Inside each wing of a drone, two carbon strips 12 mm wide and 2 mm thick carry the bending, and this piece holds them apart and carries the shear between them. It runs from a root rib with its outer face at x 168 to a tip plug that begins at x 1436, along a line 60% of the chord ahead of the trailing edge; there the inside height between the skins falls from about 39 mm at the root to 26 at the tip. Two ribs 3 mm thick cross it at x 501.5 and 538.5, and blocks at x 174 and 494 pass the load from its front face to the joining tube, so that at 3 g it sees about 270 N of shear outside the ribs and 440 N between the blocks; the yearly need is 300.

Shear in a long, thin, flat piece suits plywood, which also bonds well to carbon, ribs and blocks. I cut it from 3 mm sheet on the laser. Being flat, the same piece serves both wings when turned over.

It is 1,267 mm long and tapers with the wing, from about 35 mm high at the root to 22 mm at the tip. The edges are straight, so the strips lie on them without being forced.

At each crossing the web has a slot 3.4 mm wide from mid-height to the top, and the rib is slotted from below to match. The parts lock together upright before gluing. In plan they cross 2.8° off square, because the web follows the taper, and the slots have too much play to set that angle. So I set the web's ends 187 mm (root) and 126 mm (tip) ahead of the trailing edge before the glue goes in. The slot leaves about 15 mm of height: 270 N / (15.3 × 3) = 5.9 MPa average shear, before the bonded ribs help. Between the blocks the full height is 31 mm at its lowest, which gives about 4.7 MPa. I would confirm both in a proof load of the wing.

The model, in build123d:

```python
"""Spar web, lying flat: x runs outward along it from its root end, which is at x 168.5 in the wing; y is the height above the wing's flat underside, and z = 0 is halfway through the sheet."""

import math
from bisect import bisect
from dataclasses import dataclass
from build123d import *

SKIN = 1.0
PLY = 3
BOND = 0.15
CLARK_Y = ((0, 3.5, 3.5), (1.25, 5.45, 1.93), (2.5, 6.5, 1.47), (5, 7.9, 0.93), (10, 9.6, 0.42), (15, 10.68, 0.15), (20, 11.36, 0.03), (30, 11.7, 0),
           (40, 11.4, 0), (50, 10.52, 0), (60, 9.15, 0), (70, 7.35, 0), (80, 5.22, 0), (90, 2.8, 0), (100, 0, 0))


@dataclass(frozen=True)
class Panel:
    """A straight-tapered surface. Its frame has x along the trailing edge and z = 0 on the flat underside."""

    section: tuple
    trail_y: float
    under_z: float
    dihedral: float
    nose_down: float
    root: float
    tip: float
    root_chord: float
    tip_chord: float
    thick: float
    flap: float
    flap_from: float
    flap_to: float
    travel: float
    servo_x: float
    servo_y: float
    bond: float

    def chord(self, x):
        return self.root_chord + (self.tip_chord - self.root_chord) * (x - self.root) / (self.tip - self.root)

    @property
    def frame(self):
        return Pos(0, self.trail_y, self.under_z) * Rot(self.nose_down, 0, 0) * Rot(0, -self.dihedral, 0)

    @property
    def incidence(self):
        """Of the chord against the flat underside, in radians."""
        return math.atan(self.section[0][1] * self.thick / 100)

    @property
    def chord_plane(self):
        """Where the two skins part."""
        return Pos(0, 0, SKIN / math.cos(self.incidence)) * Rot(-math.degrees(self.incidence), 0, 0)

    def roof(self, x, y):
        """Height of the upper skin's inside."""
        chord, along = self.chord(x), y
        for _ in range(3):
            spot = foil_point(self.section, chord, self.thick, 1, math.sqrt(1 + along / chord))
            along = (y - spot.Y * math.sin(self.incidence)) / math.cos(self.incidence)
        return (self.chord_plane * Pos(0, spot.X, spot.Y)).position.Z


WING = Panel(CLARK_Y, 875, 274.5, 0.8, 0, 165, 1450, 312, 208, 1.1, 55, 800, 1420, 20, 1125, -96, BOND)
SPIGOT = 14  # the tips are pieces of their own
WING_RIBS = (WING.root + PLY / 2, 501.5, 538.5, 798)  # root, two at the boom, and a short one at the aileron
SPAR_AT = 0.6
CAP_T = 2


def between(rows, at):
    """The row at that station, on curves that pass through the given rows and never overshoot them."""
    k = min(max(bisect([r[0] for r in rows], at) - 1, 0), len(rows) - 2)

    def rate(i, c):
        return (rows[i + 1][c] - rows[i][c]) / (rows[i + 1][0] - rows[i][0])

    def slope(i, c):
        if i in (0, len(rows) - 1):
            return rate(min(i, len(rows) - 2), c)
        p, q, a, b = rate(i - 1, c), rate(i, c), rows[i][0] - rows[i - 1][0], rows[i + 1][0] - rows[i][0]
        return 3 * (a + b) / ((a + 2 * b) / p + (2 * a + b) / q) if p * q > 0 else 0

    h = rows[k + 1][0] - rows[k][0]
    t = (at - rows[k][0]) / h
    return [at] + [(1 + 2 * t) * (1 - t) ** 2 * rows[k][c] + t * (1 - t) ** 2 * h * slope(k, c) + t * t * (3 - 2 * t) * rows[k + 1][c] + t * t * (t - 1) * h * slope(k + 1, c) for c in range(1, len(rows[0]))]


def foil_point(section, chord, thick, side, s):
    """On the inside of the upper (1) or lower (-1) skin, from the nose (s = 0) to the trailing edge at the origin (s = 1)."""
    rows = [(math.sqrt(p / 100), (upper if side > 0 else lower) - section[0][1] * (1 - p / 100)) for p, upper, lower in section]
    return Vector(chord * (s * s - 1), chord * thick * between(rows, s)[1] / 100)


SPAR_FROM, SPAR_TO = WING.root + PLY + BOND, WING.tip - SPIGOT - BOND
SPAR_SWEEP = math.degrees(math.atan(SPAR_AT * (WING.root_chord - WING.tip_chord) / (WING.tip - WING.root)))
SPAR_L = round(SPAR_TO - SPAR_FROM - 0.5)
SPAR_FOOT = SKIN + BOND + CAP_T + 0.1


def spar_y(x):
    return -SPAR_AT * WING.chord(x)


def spar_top(x):
    """Height of the upper cap's underside."""
    return WING.roof(x, spar_y(x)) - BOND - CAP_T


def spar_place():
    return Pos(SPAR_FROM + 0.35, spar_y(SPAR_FROM + 0.35), 0) * Rot(0, 0, SPAR_SWEEP)


start, stretch = spar_place().position.X, 1 / math.cos(math.radians(SPAR_SWEEP))
with BuildPart() as web:
    with BuildSketch():
        Polygon((0, SPAR_FOOT), (SPAR_L, SPAR_FOOT), (SPAR_L, spar_top(start + SPAR_L / stretch) - BOND), (0, spar_top(start) - BOND), align=None)
        with Locations(*[((x - start) * stretch, (spar_top(x) + SPAR_FOOT) / 2 - BOND) for x in WING_RIBS[1:3]]):
            Rectangle(PLY + 0.4, 40, align=(Align.CENTER, Align.MIN), mode=Mode.SUBTRACT)
    extrude(amount=PLY / 2, both=True)

result = web.part
```
